Anchors hold the upper wall of a melting furnace to its 8 mm steel shell: 80 mm of fibre board lies against the shell, then 220 mm of cast refractory with its inner face at about 1,050 °C. The body tilts 30°, so each anchor, one for every 300 x 240 mm of wall, must keep about 35 kg of refractory from leaning inward, a pull of some 170 N. The boards are pushed on over the fixed anchors through slots of 190 x 30 mm, and 660 anchors are needed a year.

Heat rather than load decides here: 170 N on two legs of 100 mm² is under 1 MPa of direct pull. The steel is 310 stainless, which resists scaling, and the anchor is 200 mm high, so its tips stay 100 mm behind the hot face while 120 mm of it grips the refractory.

It is a V of 25 x 4 flat bar. The foot, about 80 mm wide, lies flat on the shell for welding. The legs spread to 160 mm at the tips, so the refractory cannot slide off them, and they still pass through the 190 x 30 slot.

Two cold bends, with 8 mm radius at the bar's middle, make the shape. Even at 660 a year that needs only a bending stop and no special tool.

The part in CadQuery (millimetres):

```python
"""Wall anchor."""

import math
import cadquery as cq

ANCHOR_W = 25
ANCHOR_T = 4
ANCHOR_BEND = 8
ANCHOR_FOOT = 80
ANCHOR_SPREAD = 160
ANCHOR_L = 200


def v_anchor(length):
    """A V of flat bar along z, welded by its foot."""
    half_t = ANCHOR_T / 2
    run = (ANCHOR_SPREAD - ANCHOR_FOOT) / 2
    rise = length - half_t
    leg = math.hypot(run, rise)
    # half the bar's thickness, square to the leg and along the foot to the mitre
    dx, dz = half_t * rise / leg, half_t * run / leg
    mitre = half_t * (leg - run) / rise

    right = [
        (ANCHOR_FOOT / 2 + mitre, 0),
        (ANCHOR_SPREAD / 2 + dx, length - dz),
        (ANCHOR_SPREAD / 2 - dx, length + dz),
        (ANCHOR_FOOT / 2 - mitre, ANCHOR_T),
    ]
    left = [(-x, z) for x, z in reversed(right)]

    return (
        cq.Workplane("XZ")
        .polyline(right + left)
        .close()
        .extrude(ANCHOR_W / 2, both=True)
        # inside of the bends
        .edges("|Y")
        .edges(">>Z[1]")
        .fillet(ANCHOR_BEND - half_t)
        # outside of the bends
        .edges("|Y")
        .edges("<Z")
        .fillet(ANCHOR_BEND + half_t)
    )


result = v_anchor(ANCHOR_L)
```
